This is the head of an ironless motor's coil unit: it takes 735 N of thrust and about 60 W from resin-cast coils, fed from 72 V, to a heat sink. Measured from its lower face and the coils' middle plane, twelve coils 7.5 mm thick stand at a pitch of 38 mm and rise 9 mm into it, between insulating liners 0.5 mm thick (2 W/m K) and under 2 mm sensors; their 0.8 mm leads, 5 mm to each side of every coil's middle, go up to a board of 494 x 16 x 0.8 mm that lies 19.2 mm up, as do the sensors' leads at 219 mm from the middle. The sink's face stands 11 mm to one side and its overhang 22 mm up, a clamp strip presses from the other side with ten M4 screws at 38 mm, 14 mm up, a magnet track passes 3 mm below, and 50 are built a year. The motor's lead comes in at the end by the sensors' leads, and its earth wire ends on this head.

Resin alone would conduct the coils' heat badly and creep under the screws, so the head needs a metal core. I mill it from 6061 and anodise it black, which gives a second insulation behind the liners.

The same coat keeps the head from a sure contact with the sink: without an earth wire of its own, the head could stay live if a coil at 72 V touched the metal. So the wire's ring terminal is screwed to an M3 thread, 8 mm deep, in the middle of the web's end by the sensors' leads, 14 mm up, where 1.5 mm of the web stays below the thread and 1.7 mm above. The thread and the face round it are left bare: they are masked for the anodising, and again while the resin is cast.

The bar is 500 x 22 x 22 mm with an H section. The lower groove, 8.5 x 11 mm, takes coils, liners and sensors. Each coil touches a liner over about 220 mm² a side, so the cheeks take up 24 x 0.00022 x 2 / 0.0005 = 21 W/K, and 60 W costs only 3 K. The upper groove, 16.3 mm wide, holds the board with 2 mm for resin under it.

Between the grooves stays a web of 6.2 mm. The M4 holes run through it, so the clamping force crosses solid metal and not resin.

Six 6 mm holes join the grooves. The resin in them keys against the thrust with 735 / (6 x 28) = 4.4 N/mm² of shear. Holes of 2.5 mm leave room for sleeves on the leads.

The part in FreeCAD (millimetres):

```python
"""X spine."""

import FreeCAD as App
import Part
from FreeCAD import Vector

UP = Vector(0, 0, 1)
EAST = Vector(1, 0, 0)
REAR = Vector(0, 1, 0)


def both(*values):
    return [side * v for v in values for side in (-1, 1)]


def row(count, pitch, middle=0):
    return [middle + (k - (count - 1) / 2) * pitch for k in range(count)]


PITCH = {3: 0.5, 4: 0.7, 5: 0.8, 6: 1, 8: 1.25, 10: 1.5, 12: 1.75, 16: 2}
CLEAR = {3: 3.4, 4: 4.5, 5: 5.5, 6: 6.6, 8: 9, 10: 11, 12: 13.5, 16: 17.5}
X_MOTOR = dict(pole=28.5, coils=12, coil=(36, 7.5, 84), head=(500, 22, 22), m=4, bolts=row(10, 38), board=19.2)
BOLT_Z = 14
BOARD_RIM = 3
BOARD_PLAY = 0.15
LINER_T, CROWN_SEAT, UNDER_BOARD, LEAD_WAY, PROBE_WAY, RESIN_KEY = 0.5, 11, 2, 2.5, 4, 6  # a spine's insulating liners, grooves and holes
COIL_LEADS = both(5)
EARTH_M, EARTH_DEPTH = 3, 8  # for the earth wire; the thread and the face round it stay free of coat and resin


def block(x, y, z):
    return Part.makeBox(x[1] - x[0], y[1] - y[0], z[1] - z[0], Vector(x[0], y[0], z[0]))


def bosses(points, way, d, length):
    return [Part.makeCylinder(d / 2, length, p, way) for p in points]


def tapped(points, way, m, depth):
    """Blind threads, drilled three pitches deeper."""
    return bosses(points, way, m, depth) + bosses(points, way, m - PITCH[m], depth + 3 * PITCH[m])


def coil_leads(motor):
    return [Vector(x + lead, 0, 0) for x in row(motor["coils"], motor["pole"] * 4 / 3) for lead in COIL_LEADS]


def spine_grooves(motor):
    """Spans in y and z of the groove for the coils' crowns, and of that for their board."""
    _, w, h = motor["head"]
    return (both(motor["coil"][1] / 2 + LINER_T), (0, CROWN_SEAT)), (both(w / 2 - BOARD_RIM + BOARD_PLAY), (motor["board"] - UNDER_BOARD, h))


def spine_body(motor):
    """The forcer's head: its cheeks take the heat from the coils' crowns, and the screws clamp its solid web."""
    length, w, h = motor["head"]
    body = block(both(length / 2), both(w / 2), (0, h))
    for spans in spine_grooves(motor):
        body = body.cut(block(both(length / 2), *spans))

    # the holes between the grooves in which the resin keys against the thrust
    keys = [Vector(x, 0, 0) for x in row(motor["coils"] // 2, motor["pole"] * 8 / 3)]
    leads = coil_leads(motor)
    probe = leads[0] - Vector(5, 0, 0)
    bolts = [Vector(x, -w / 2, BOLT_Z) for x in motor["bolts"]]
    earth = Vector(-length / 2, 0, BOLT_Z)  # in the web's end, where the motor's lead comes in

    holes = bosses(keys, UP, RESIN_KEY, h)
    holes += bosses(leads, UP, LEAD_WAY, h)  # the leads' sleeves fill these
    holes += bosses([probe], UP, PROBE_WAY, h)
    holes += bosses(bolts, REAR, CLEAR[motor["m"]], w)
    holes += tapped([earth], EAST, EARTH_M, EARTH_DEPTH)
    return body.cut(holes)


result = spine_body(X_MOTOR)
Part.show(result)
```
